A battery clamp has two levers on one pivot, and this spring pushes their handles apart so that the jaws stay shut. It should give about 3.2 N m with the levers 12° open and no more than 6.4 N m at 48.5°; a hard squeeze reaches 51°. It sits round an 18 mm bush on the pivot, between ears 23.5 mm apart. Shut, each handle's floor lies 33.9 mm from the pivot and slopes 16° away from the middle plane. At 85 to 95 mm back along the handle the floor narrows from 16 to 15 mm between its walls, and a cable of up to 12.7 mm must pass beside the spring. Storage is damp. The yearly need is 200,000.

The moment may only about double between 12° and 48.5°, so the spring needs a low rate and plenty of preload. Patented spring wire of 3.8 mm, coiled 4.81 turns on a 24 mm mean diameter, has some 500 mm of working length with its legs, and gives 206,000 × 10.24 / 500 = 4,220 N mm per radian, about 74 N mm per degree.

Wound up 31° when shut, it gives 3.2 N m at 12° and 5.9 N m at 48.5°. The model shows it so wound up. It must be formed with its legs turned 31° further apart about the coil; formed as drawn, it would give only 0.9 N m at 12°. At 51° the wire sees 1,120 MPa, under the 1,225 MPa allowed.

The coil is 23 mm long with 0.2 mm between turns, so it just fits the ears. Each leg leaves the coil's front and sweeps back over it, which adds working wire. It then keeps to one wall, leaving the other side to the cable, and ends in a 10 mm toe flat on the floor. Beside the toe's tip 10.6 mm is left, so the thickest cable rises about 1 mm off the floor there, which the grip's bore allows.

It is formed on a wire former, stress relieved, zinc plated and baked, because hard wire turns brittle if plated without baking.

The model, in CadQuery:

```python
"""Spring, as it stands in the shut clamp, wound up 31°. The coil lies along z, its centre at the origin, 1 mm behind the pivot; each leg runs along one side of its handle's floor and leaves the other to the cable."""

import math
import cadquery as cq

SHEET = 1.1
EDGE_R = 3.6  # between back and walls
HANDLE_ANGLE = 16
HANDLE_BACK = 35
HANDLE_END = 112
GRIP_FROM = 41
HANDLE_WIDTH, HANDLE_END_WIDTH = 23, 15.4  # at the grip's mouth and at the end
TAPER = (HANDLE_WIDTH - HANDLE_END_WIDTH) / 2 / (HANDLE_END - GRIP_FROM)
WIRE, COIL_R, COIL_PITCH, COIL_TURNS = 3.8, 12, 4, 5  # COIL_R is to the wire's middle; the legs leave early, which makes 4.81 turns of the 5
KNEE_AT, HEEL_AT, TOE_LENGTH, LEG_R = (-18, 19), 85, 10, 16  # each leg leaves the coil's front and sweeps back over it
BUSH_D = 18
COIL_X = (BUSH_D + WIRE) / 2 - COIL_R + 0.1  # the legs draw the coil back against the bush


def polar(length, angle):
    return cq.Vector(length * math.cos(math.radians(angle)), length * math.sin(math.radians(angle)), 0)


def on_handle(along, above):
    return polar(-along, -HANDLE_ANGLE) + polar(above, 90 - HANDLE_ANGLE)


def half_width(along):
    """Of a handle, under its grip."""
    return HANDLE_WIDTH / 2 - (along - GRIP_FROM) * TAPER


KNEE = on_handle(*KNEE_AT) - cq.Vector(COIL_X, 0, 0)
HEEL, TIP = (
    on_handle(along, HANDLE_BACK - SHEET - WIRE / 2) + cq.Vector(-COIL_X, 0, half_width(along) - EDGE_R)
    for along in (HEEL_AT, HEEL_AT + TOE_LENGTH)
)
LEG_ROOT = math.degrees(math.atan2(KNEE.y, KNEE.x) - math.acos(COIL_R / KNEE.Length))
COIL_ANGLE = 360 * COIL_TURNS + 2 * LEG_ROOT
COIL_END = cq.Vector(0, 0, COIL_PITCH * COIL_ANGLE / 720)
LEG = [polar(COIL_R, LEG_ROOT) + COIL_END, KNEE + COIL_END, HEEL, TIP]

coil = cq.Wire.makeHelix(COIL_PITCH, 2 * COIL_END.z, COIL_R, center=COIL_END * -1).rotate(
    cq.Vector(0, 0, 0), cq.Vector(0, 0, 1), -LEG_ROOT
)
leg = cq.Wire.makePolygon(LEG).fillet(LEG_R)
other_leg = leg.rotate(cq.Vector(0, 0, 0), cq.Vector(1, 0, 0), 180)
path = cq.Wire.assembleEdges([*coil.Edges(), *leg.Edges(), *other_leg.Edges()])

result = (
    cq.Workplane(cq.Plane(origin=TIP, normal=TIP - HEEL))
    .circle(WIRE / 2)
    .sweep(path, isFrenet=True, transition="transformed")
)
```
